Design the rotor of a car's radiator fan. The datum is the hub nut's seat on the fan's axis; front is toward the radiator.

- Duty: 0.4 m³/s against 100 Pa at 2,200 rpm, anticlockwise seen from the front.
- Drive: a steel insert with 16 teeth, 28 mm over tips and 21 mm at roots, from 0 to 4 mm behind the datum; then a 16 mm neck to 8 mm behind. Stall torque is 2.5 N m.
- Nut: 14.2 mm flange, tightened from the front with a 10 mm socket.
- Motor: 32 mm nose from 10 mm behind, 92 mm can from 16 mm behind.
- Barrel: 367 mm bore from 2 mm in front to 5 mm behind, then 357 mm. Keep 3 mm of running gap.
- Struts: 36 mm behind, rising to 30 mm at the barrel.
- Balance clips fit walls of 2 to 3 mm.
- Air from -40 to 105 °C, splash, 10 g shocks.
- 150,000 a year.

The stepped barrel suggests a ring round the blade tips: 350 mm outside, with a mouth flared to 360 mm that sits in the step. The radial gaps are all over 3 mm. At 40 m/s the ring's hoop stress is only 1,130 x 40² = 1.8 MPa, so PP-GF30 serves.

Five blades widen from 47 to 125 mm and sweep forward. Each stays within 61° of its 72° share, so none overlaps the next and the mould opens along the axis without slides. Five gates on the hub's face, one per blade, fill it evenly.

The 114 mm hub is a cup over the motor's front. Fifteen inner ribs stiffen it and push some air past the can. It is moulded round the insert, with plastic before and behind the teeth, while the nut's seat stays bare steel.

The ring's rear edge is 3 mm thick, and about 2 mm behind each blade, which suits the clips.

The model, in FreeCAD:

```python
"""Impeller."""

import FreeCAD as App
import Part
from FreeCAD import Vector
from math import cos, hypot, radians, sin, tan

WALL, DRAFT = 2.5, 1.5
BLADES = 5
BLADE_ANGLE = 270
BLADE_BLEND = 1.5
HUB_R, HUB_FACE, HUB_BACK, DISH_R, HUB_RIBS, RIB_ANGLE = 57, 8, -30, 22, 15, 262
GATE_R, GATE_D, GATE_H = 46, 2.2, 0.4  # the marks of the pin gates, one for each blade
TIP_R, RING_R, RING_FACE, RING_BACK, RING_WALL = 180, 172, 2, -22, 3
BLADE = ((55, 13.5, -29, -1, -24, 7, 3.8), (80, 11.5, -24, -1, -23, 6, 3.5), (105, 12, -20, -1, -21, 5.5, 3.2), (130, 14, -16.5, -1, -19.5, 5, 3),
         (150, 17.5, -13.5, -2, -19, 5, 3), (163, 23, -11, -3, -19, 5, 2.8), (174, 32, -9, -4, -19, 5, 2.8))
AEROFOIL = ((0, 0.45), (0.12, 0.85), (0.3, 1), (0.5, 1), (0.75, 0.8), (1, 0.45))  # share of the chord, share of the thickness
TEETH, TEETH_D, TEETH_ROOT_D, TEETH_T, HUB_INSERT_D, HUB_INSERT_L = 16, 28, 21, 4, 16, 8
MOTOR_D = 92

AXIS = Vector(0, 0, 1)


def polar(r, angle):
    return r * cos(radians(angle)), r * sin(radians(angle))


def turned(*corners):
    """Revolves a polygon of (r, z) or (r, z, radius) corners about z."""
    points = [Vector(c[0], 0, c[1]) for c in corners]
    arcs, starts, ends = {}, [], []
    for i, corner in enumerate(corners):
        point = points[i]
        if len(corner) == 2:
            starts.append(point)
            ends.append(point)
            continue
        radius = corner[2]
        back = (points[i - 1] - point).normalize()
        ahead = (points[(i + 1) % len(points)] - point).normalize()
        half = back.getAngle(ahead) / 2
        inward = (back + ahead).normalize()
        start = point + back * (radius / tan(half))
        end = point + ahead * (radius / tan(half))
        middle = point + inward * (radius / sin(half) - radius)
        starts.append(start)
        ends.append(end)
        arcs[i] = Part.Arc(start, middle, end).toShape()

    edges = []
    for i in range(len(points)):
        edges.append(Part.LineSegment(ends[i - 1], starts[i]).toShape())
        if i in arcs:
            edges.append(arcs[i])
    return Part.Face(Part.Wire(edges)).revolve(Vector(0, 0, 0), AXIS, 360)


def blade_skin(side, past=0, z=None):
    """A blade's front (side 1), mean (0) or back (-1) surface; it may run past both edges by an angle, or lie flat at z."""
    grid = []
    for r, lead, trail, z_lead, z_trail, camber, thickness in BLADE:
        run, drop = r * radians(lead - trail), z_lead - z_trail
        rise = camber / 100 * hypot(run, drop) ** 2 / run
        stations = [(t + (2 * t - 1) * past / (lead - trail), side * share * thickness / 2) for t, share in AEROFOIL]
        grid.append([Vector(*polar(r, lead + (trail - lead) * t), z or z_lead - drop * t + 4 * rise * t * (1 - t) + h)
                     for t, h in stations])
    surface = Part.BSplineSurface()
    surface.approximate(Points=grid, DegMin=1, DegMax=3, Continuity=2, Tolerance=0.05, ParamType="ChordLength")
    return surface.toShape()


def between(front, back):
    """The solid that two surfaces bound."""
    rims = [Part.makeRuledSurface(a, b) for a, b in zip(front.Edges, back.Edges)]
    skin = Part.makeCompound([front, back, *rims])
    skin.sewShape()
    return Part.makeSolid(skin.Shells[0])


def blade():
    """It leads with its hooked edge, anticlockwise."""
    return between(blade_skin(1), blade_skin(-1))


def blade_shadow():
    """All that lies behind a blade: the rear half of the mould forms it."""
    return between(blade_skin(0, 2), blade_skin(0, 7.5, HUB_BACK - 8))


def round_the_hub(part, angle=BLADE_ANGLE, count=BLADES):
    return Part.makeCompound([part.rotated(Vector(0, 0, 0), AXIS, angle + i * 360 / count) for i in range(count)])


def make_hub_insert():
    """The outside of the toothed insert that the hub is moulded around."""
    step = 360 / TEETH
    teeth = [Vector(*polar(d / 2, (i + part) * step), 0) for i in range(TEETH)
             for d, part in ((TEETH_ROOT_D, -0.34), (TEETH_D, -0.16), (TEETH_D, 0.16), (TEETH_ROOT_D, 0.34))]
    toothed = Part.Face(Part.makePolygon(teeth + teeth[:1])).extrude(Vector(0, 0, -TEETH_T))
    toothed = toothed.makeFillet(0.4, [e for e in toothed.Edges if e.BoundBox.ZLength > TEETH_T / 2])
    return toothed.fuse(Part.makeCylinder(HUB_INSERT_D / 2, HUB_INSERT_L - TEETH_T, Vector(0, 0, -HUB_INSERT_L)))


def make_impeller():
    roof, boss_back = HUB_FACE - 3, -TEETH_T - 2

    # hub, with a lip over the insert's teeth
    hub = turned(
        (12.5, 0), (13, 1.5), (15, 1.5, 2), (DISH_R, HUB_FACE, 6), (HUB_R - 0.6, HUB_FACE, 6), (HUB_R, HUB_BACK),
        (HUB_R - 3.4, HUB_BACK), (HUB_R - 3.9, roof, 3), (DISH_R + 1.2, roof, 3), (16.8, -0.8), (16.5, boss_back),
        (HUB_INSERT_D / 2 - 1, boss_back), (HUB_INSERT_D / 2 - 1, -1), (TEETH_ROOT_D / 2 - 1, -1), (TEETH_ROOT_D / 2 - 1, 0))

    # they stiffen the hub and pump air past the motor
    x, y, height = (HUB_R - 14) / 2, 2.2 / 2, roof + 1 - HUB_BACK
    narrowing = height * tan(radians(0.6))
    rib = Part.makeWedge(-x, 0, -y, -y + narrowing, -x + narrowing, x, height, y, y - narrowing, x - narrowing)
    rib.rotate(Vector(0, 0, 0), Vector(1, 0, 0), -90)
    rib.translate(Vector(HUB_R / 2 + 6, 0, roof + 1))
    ribs = round_the_hub(rib, RIB_ANGLE, HUB_RIBS).common(turned(
        (15.5, boss_back + 0.5), (15.5, -0.5), (DISH_R + 1, roof + 1), (HUB_R - 4, roof + 1), (HUB_R - 2.5, roof - 2), (HUB_R - 2.5, HUB_BACK),
        (MOTOR_D / 2 + 4.5, HUB_BACK), (MOTOR_D / 2 + 4, boss_back + 0.5, 5)))

    gate = Part.makeCone(GATE_D / 2, GATE_D / 2 - GATE_H * tan(radians(DRAFT)), GATE_H, Vector(GATE_R, 0, HUB_FACE))
    gates = round_the_hub(gate, RIB_ANGLE)

    # tip ring with its flared mouth
    ring = turned(
        (RING_R, RING_BACK), (RING_R + 0.4, RING_FACE, 6), (TIP_R, RING_FACE), (TIP_R, RING_FACE - WALL),
        (RING_R + RING_WALL + 0.3, RING_FACE - WALL, 3.5), (RING_R + RING_WALL, RING_BACK))

    # behind each blade, hub and ring are drafted the other way
    redraft = round_the_hub(blade_shadow()).common(turned(
        (HUB_R - 0.8, RING_FACE), (HUB_R - 1.2, HUB_BACK), (RING_R + 1.1, HUB_BACK), (RING_R + 0.7, RING_FACE)))

    impeller = (
        hub.fuse(ribs.Solids)
        .cut(make_hub_insert())
        .fuse(gates.Solids)
        .fuse(ring)
        .cut(redraft.Solids)
        .fuse(round_the_hub(blade()).Solids)
    )
    unify = Part.ShapeUpgrade.UnifySameDomain(impeller, True, True, True)
    unify.build()
    impeller = unify.shape().Solids[0]

    def follows_the_rim(edge):
        start, end = edge.valueAt(edge.FirstParameter), edge.valueAt(edge.LastParameter)
        return edge.Length > 3 and abs(hypot(start.x, start.y) - hypot(end.x, end.y)) < 2

    skins = sorted((f for f in impeller.Faces if isinstance(f.Surface, Part.BSplineSurface)),
                   key=lambda f: f.Area)[-2 * BLADES:]  # they blend into hub and ring
    return impeller.makeFillet(BLADE_BLEND, [e for f in skins for e in f.Edges if follows_the_rim(e)])


result = make_impeller()
Part.show(result)
```
